The rear panel of a wall-hung electrical cabinet closes the box and carries its weight. From the centre of its rear face, M8 wall bolts pass at (±167.5, ±268) mm, through holes that 8.5 mm sealing plugs close from behind until they are used, and four M8 equipment studs stand inside at (±157, ±235); the cabinet's side wall is 1.52 mm steel sheet, 400 x 600 mm outside with 5 mm corner radii, and its edge begins 7 mm forward, where the joint between them must be tight and flush. The cabinet weighs up to 30 kg and may hang on only two bolts, must meet IP65 at -10 to 35 °C, and is built 2,000 times a year.

The panel has to meet the wall edge to edge, so it takes the same 1.52 mm sheet and becomes a pan 7 mm deep. DC01 steel forms and welds easily. The rear edge has a 4 mm outside radius, which ends 3 mm short of the seam. The weld therefore lies on a straight flank, where a grinder can reach it without cutting into the curve.

Folding four rims would leave four corners to weld. Pressing a laser-cut blank closes them in one stroke, and 2,000 a year justifies this shallow tool. It also pierces the four 8.5 mm wall holes, which fixes their spacing.

The bolt holes are lightly loaded: 30 kg on two bolts is 147 N each, or 147 / (8 x 1.52) = 12 MPa of bearing pressure. The studs are welded to the flat floor, so they need no holes to seal. The wall holes do need sealing for IP65: each unused one keeps its plug, and each bolt must have a sealing washer under its head, because an M8 bolt leaves a gap in an 8.5 mm hole.

The part in CadQuery (millimetres):

```python
"""Back."""

import cadquery as cq

WIDTH = 400
HEIGHT = 600
CORNER_R, EDGE_R = 5, 4
PLUG_X, PLUG_Y = 167.5, 268
WALL_HOLE = 8.5
SHEET = 1.52
BACK_DEPTH = 7
SIDES = (-1, 1)


def corners(x, y):
    return [(i * x, j * y) for i in SIDES for j in SIDES]


back = (
    cq.Workplane("XY")
    .rect(WIDTH, HEIGHT)
    .extrude(BACK_DEPTH)
    .edges("|Z")
    .fillet(CORNER_R)
    .faces("<Z")
    .edges()
    .fillet(EDGE_R)
    .faces(">Z")
    .shell(-SHEET)
    .copyWorkplane(cq.Workplane("XY", origin=(0, 0, BACK_DEPTH)))
    .pushPoints(corners(PLUG_X, PLUG_Y))
    .hole(WALL_HOLE)
)

result = back
```
